A child winds a toy's clockwork through this shaft, which stands upright through the motor and carries a knob on top. Measured up from its lower end, it turns in 2.15 mm holes from 0 to 1.7 mm and from 9.5 to 14.8 mm; a spring hub with a 1.95 mm bore is pressed on between 1.85 and 8.75, a clip for 2 mm round grips it at about 28, and the knob's 1.95 mm bore covers 33.7 to 38.8, with its grip reaching to 44.5. It must pass on 0.05 N m, hand a 45 N pull on the knob to the underside of the upper bearing (plastic, its mouth chamfered to 2.55 mm), within a 3.7 mm wide space there, and stay straight under a 10 N sideways finger push on the knob. Yearly need: 200,000.

Twisting is the easy part: 0.05 N m gives only 32 MPa in a 2 mm shaft. The sideways push decides the steel. The middle of the grip is about 26 mm above the upper bearing, so 10 N gives 10 × 26 / 0.785 mm³ = 330 MPa. That is too close to the yield of soft low-carbon wire, so the shaft is boron steel, quenched and tempered after forming. A shove of about 30 N could still bend it.

The shaft is 38.8 mm long, with one collar, 3.2 mm across and 0.6 mm high, upset from the wire between two dies. No metal is cut away, which suits 200,000 a year. The collar's lower face stops the spring hub at 8.75 mm. Its upper face takes the pull at 9.35 mm, 0.15 mm below the bearing. On the plastic there, 45 N makes about 15 MPa.

Both ends are chamfered 0.2 mm to enter their bores. The pressed seats are knurled, though drawn plain.

The model, in build123d:

```python
"""Mast. Its collar stops the spring hub, and takes a pull on the knob to the upper bearing."""

from build123d import *

SHAFT_D = 2
SHAFT_CHAMFER = 0.2
SHAFT_COLLAR_D = 3.2
SHAFT_COLLAR_H = 0.6
MAST_Z, MAST_TOP = 14.9, 53.7
ARBOR_TOP = 24.25
JOURNAL_TOP = ARBOR_TOP - SHAFT_COLLAR_H


def level(z):
    return Plane.XY.offset(z)


def discs(places, d, z):
    with BuildSketch(level(z)) as sketch:
        with Locations(*places):
            Circle(d / 2)
    return sketch.sketch


MAST_STEPS = [(SHAFT_D, JOURNAL_TOP - MAST_Z), (SHAFT_COLLAR_D, ARBOR_TOP - MAST_Z), (SHAFT_D, MAST_TOP - MAST_Z)]
steps = MAST_STEPS

starts = [0, *(end for _, end in steps)]
with BuildPart() as rod:
    for (d, end), start in zip(steps, starts):
        extrude(discs([(0, 0)], d, start), end - start)
    rims = rod.edges().filter_by(GeomType.CIRCLE).group_by(Axis.Z)
    chamfer(rims[0] + rims[-1], SHAFT_CHAMFER)

result = rod.part
```
